An aluminium piston must not touch the hard-anodised cylinder it slides in. Design the ring that keeps them apart.

The cylinder's bore is 63 mm and the piston is 62.5 mm. The piston has a groove for your ring, 60 mm in diameter at its floor and 4 mm wide, with full-diameter lands on both sides. The ring has to get over a land by hand at the bench. A separate O-ring does the sealing, so air may pass yours.

The piston moves about 19 mm each way, greased once for life, at 0 to 50 °C. Rack forces are mostly taken elsewhere; this ring only centres the head. Each actuator has two pistons, which makes 12,000 rings a year.

Acetal slides well on anodised aluminium and springs back after being opened, so the ring is a plain acetal moulding.

It is 60 mm inside and 62.8 mm outside. That stands 0.15 mm proud of the piston and leaves 0.1 mm to the bore, so the plastic touches the bore before the metal can. Its width of 3.8 mm leaves 0.2 mm of play in the groove.

A 2 mm split lets it over the land: opening from 60 to 62.5 mm widens the gap by about 8 mm, an easy bend for a wall of 1.4 mm. The split also takes up growth. From 20 to 50 °C the ring lengthens by roughly 0.6 mm round its circumference, which would otherwise tighten it in the bore.

The model, in CadQuery:

```python
"""Guide band."""

import cadquery as cq

BORE = 63
BAND_GROOVE = (60, 28.5, 32.5)


def sleeve(inner, outer, length, split=0):
    part = cq.Workplane("XY").circle(outer / 2).circle(inner / 2).extrude(length)
    if split:
        part = part.cut(
            cq.Workplane("XY")
            .center(0, -outer / 2)
            .rect(split, outer)
            .extrude(length)
        )
    return part


d, start, end = BAND_GROOVE

result = sleeve(d, BORE - 0.2, end - start - 0.2, split=2)
```
